Each of a mains motor's two carbon brushes, 6 x 10 x 15 mm, needs a guide that leads it square to the commutator and carries its current, 5.5 A and briefly 11 A. Measured outward from the motor's axis, the commutator's surface lies at 14 mm; a nylon boss with a 14.95 mm bore ends at 30.5 mm in a recess 17.3 mm across and 1.5 mm deep, on which a flat terminal tag with a 15.1 mm hole lies, held to the boss by a screw 13 mm from the guide's axis; and the brush's terminal disc rests on the guide's end at 42.5 mm, under a cap with an M15 x 1 thread 5 mm deep. That makes 6,000 guides a year.

Brass carries the current, takes solder for the tag and machines cleanly, so the guide is turned from bar. The brush's way is then milled and its corners broached.

The way is 6.1 x 10.1 mm, 0.05 mm clear on each side. Its corners lie 5.9 mm from the centre, which leaves 1.6 mm of wall in a 15 mm body. At the thread's relief groove 0.9 mm remains.

A collar, 17 mm across and 1.5 mm thick, fills the boss's recess. It ends the press stroke with the guide 2 mm off the commutator, and gives the tag a flush face to be soldered to. The tag is soldered on before the guide is pressed in, as the heat would melt the nylon, and in a jig that squares the brush's way to it; the tag's screw then keeps the guide from turning. Below it the body is knurled and pressed into the nylon with 0.05 mm of interference. The 26.5 mm length reaches the terminal disc, and its last 5 mm carry the cap's thread.

CAD program (CadQuery, mm):

```python
"""Brush guide. Brass, knurled where it is pressed in, with M15 x 1 for the cap. Its collar keeps it 2 off the commutator. z counts outward from its inner end, which lies 16 from the motor's axis."""

import cadquery as cq

BRUSH_BOSS_Z = 30.5
BRUSH = (6, 10, 15)
BRUSH_PLAY = 0.1
GUIDE_D = 15
GUIDE_R = 16
GUIDE_L = 26.5
GUIDE_THREAD_L = 5
GUIDE_COLLAR_D = 17
GUIDE_COLLAR_T = 1.5
GUIDE_COLLAR_Z = BRUSH_BOSS_Z - GUIDE_R
THREAD_RELIEF = 1.6
GUIDE_COLLAR = [(d / 2, z) for z, way in ((GUIDE_COLLAR_Z - GUIDE_COLLAR_T, 1), (GUIDE_COLLAR_Z, -1)) for d in (GUIDE_D, GUIDE_COLLAR_D)[::way]]
GUIDE_PROFILE = [(GUIDE_D / 2 - 0.5, 0), (GUIDE_D / 2, 0.5), *GUIDE_COLLAR, (GUIDE_D / 2, GUIDE_L - 0.6), (GUIDE_D / 2 - 0.6, GUIDE_L)]


def relief(d, start):
    """The groove at the end of a thread of that diameter."""
    return (
        cq.Workplane("XY", origin=(0, 0, start))
        .circle(d / 2 + 6)
        .circle((d - 1.4) / 2)
        .extrude(THREAD_RELIEF)
    )


guide = (
    cq.Workplane("XZ")
    .polyline([(0, 0), *GUIDE_PROFILE, (0, GUIDE_L)])
    .close()
    .revolve(360, (0, 0, 0), (0, 1, 0))
)
guide = guide.cut(relief(GUIDE_D, GUIDE_L - GUIDE_THREAD_L - THREAD_RELIEF))
guide = guide.cut(
    cq.Workplane("XY")
    .rect(BRUSH[0] + BRUSH_PLAY, BRUSH[1] + BRUSH_PLAY)
    .extrude(GUIDE_L)
)

result = guide
```
